- Holds an infrared emitter and a receiver side by side, looking the same way, so that the receiver sees only light thrown back by a hand.
- Datum: back face, on the emitter's axis. The receiver's axis is parallel, 4 mm away.
- Emitter: 3 mm round, 4.3 long, no flange; two leads 0.4 × 0.5 mm, 2.54 apart, in a row square to the line between the two axes.
- Receiver: 3 mm round, 5.2 long overall, with a flange 3.8 across and 1 thick at its back. Its leads may turn away at once.
- A circuit board bears on the back face. The housing's seat is 4 mm wide with round ends, 8 mm long overall. The sleeve's mouth is 6.2 mm from the board and stands up to 2.2 mm out of the housing.
- Dry indoor use in a small aircraft; 500,000 a year.

Stray light is the whole problem: any path from emitter to receiver inside the housing looks like a hand. Black silicone, pressed in a shut mould, seals round both bodies without glue. The bores are 2.9 mm on 3 mm parts, so they grip.

Between the bores 1.1 mm of rubber remains. The thinnest place is beside the receiver's flange, where only 0.6 mm parts it from the last 0.3 mm of the emitter. Behind the emitter I leave a 0.7 mm wall, pierced only by two slots that fit its leads, since light also leaks out of the back. The emitter therefore goes in from the mouth.

The receiver enters from the back, up to its flange. The sleeve is cut away there to 1 mm deep, so the flange ends flush with the back face and the leads are free to turn off to the side.

At 6.2 mm long, the sleeve puts the emitter's tip 1.2 mm and the receiver's 1 mm behind the mouth, which shades them from each other. Small lead-ins help both parts start.

The model, in build123d:

```python
"""Emitter sleeve. Two bores with lead-ins. The emitter's is shut behind it, tight on its leads; the receiver goes into the other from the back, up to its flange."""

from build123d import *

UP = (Align.CENTER, Align.CENTER, Align.MIN)
LED_D = 3
FLANGE_D = 3.8
FLANGE_H = 1
LEAD_W, LEAD_T, LED_PITCH = 0.4, 0.5, 2.54
SLEEVE_D, SLEEVE_L, SLEEVE_BORE = 4, 6.2, LED_D - 0.1  # both lenses lie 1 mm or more behind the mouth
SLEEVE_BACK, EYE_PITCH = 0.7, 4  # the wall behind the emitter, and from emitter to receiver
LEAD_IN = 0.3


def turned(profile):
    """A solid of revolution about Z from (radius, height) corners; a third number rounds that corner."""
    with BuildPart() as solid:
        with BuildSketch(Plane.XZ) as section:
            with BuildLine():
                Polyline(*[corner[:2] for corner in profile], close=True)
            make_face()
            for r, z, radius in (corner for corner in profile if len(corner) == 3):
                fillet(section.vertices().sort_by_distance((r, z, 0))[0], radius)
        revolve(axis=Axis.Z)
    return solid.part


r = SLEEVE_BORE / 2
with BuildPart() as sleeve:
    with BuildSketch():
        with Locations((0, -EYE_PITCH / 2)):
            SlotCenterToCenter(EYE_PITCH, SLEEVE_D, 90)
    extrude(amount=SLEEVE_L)
    add(turned([(0, SLEEVE_BACK), (r, SLEEVE_BACK), (r, SLEEVE_L - LEAD_IN), (r + 0.1, SLEEVE_L), (0, SLEEVE_L)]), mode=Mode.SUBTRACT)
    with GridLocations(LED_PITCH, 0, 2, 1):
        Box(LEAD_W, LEAD_T, SLEEVE_BACK, align=UP, mode=Mode.SUBTRACT)
    with Locations((0, -EYE_PITCH)):
        add(turned([(0, FLANGE_H), (r + 0.1, FLANGE_H), (r, FLANGE_H + LEAD_IN), (r, SLEEVE_L), (0, SLEEVE_L)]), mode=Mode.SUBTRACT)
        Box(2 * SLEEVE_D, FLANGE_D + 0.1, FLANGE_H, align=UP, mode=Mode.SUBTRACT)
        Box(2 * SLEEVE_D, SLEEVE_D, FLANGE_H, align=(Align.CENTER, Align.MAX, Align.MIN), mode=Mode.SUBTRACT)

result = sleeve.part
```
